A conveyor chain is tensioned by pushing its idler bearing along a side plate with an M12 x 140 hexagon screw, and this part holds that screw. From the idler's normal setting and the plate's outer face, the bearing's flange has its edge 54 mm behind the idler's axis, is 14 mm thick and stands 6 to 20 mm off the plate; it moves from 13 mm back to 27 mm forward. The plate offers two M8 threads 150 mm behind the axis, 48 mm above and below it, the screw pushes with up to 4.4 kN, and 960 parts are made a year.

The push should meet the flange near the middle of its thickness, 13 mm off the plate. A block 25 mm thick with its M12 thread on centre puts the screw at 12.5 mm.

The block is laser-cut from 20 mm S235 plate as a 25 x 120 mm bar. The plate's thickness becomes the thread's length, 1.7 diameters. Two 9 mm holes, 96 mm apart, are drilled across it in a jig for the M8 screws.

Between those screws the block works as a short beam: 4,400 x 96 / 4 = 106 Nm. At the thread only 25 - 12 = 13 mm of width is left, with a modulus of 13 x 20² / 6 = 867 mm³, so the stress is 122 MPa. That is about half of yield. The thread is masked when the block is painted.

CAD program (CadQuery, mm):

```python
"""Jack block.

The origin is the middle of its rear face, 160 mm behind the idler's axis and 12.5 mm off the side plate.
Z runs forward along the M12 screw, X square to the plate, Y up.
"""

import cadquery as cq

HEAVY = 20
CLEAR = {3: 3.4, 4: 4.5, 5: 5.5, 6: 6.6, 8: 9, 10: 11, 12: 13.5, 24: 26}
JACK_BLOCK = (25, 120)
JACK_SCREWS = 96

result = (
    cq.Workplane("XY")
    .box(*JACK_BLOCK, HEAVY, centered=(True, True, False))
    .faces(">Z")
    .workplane(origin=(0, 0, 0))
    .hole(12)
    .faces(">X")
    .workplane(origin=(0, 0, HEAVY / 2))
    .rarray(JACK_SCREWS, 1, 2, 1)
    .hole(CLEAR[8])
)
```
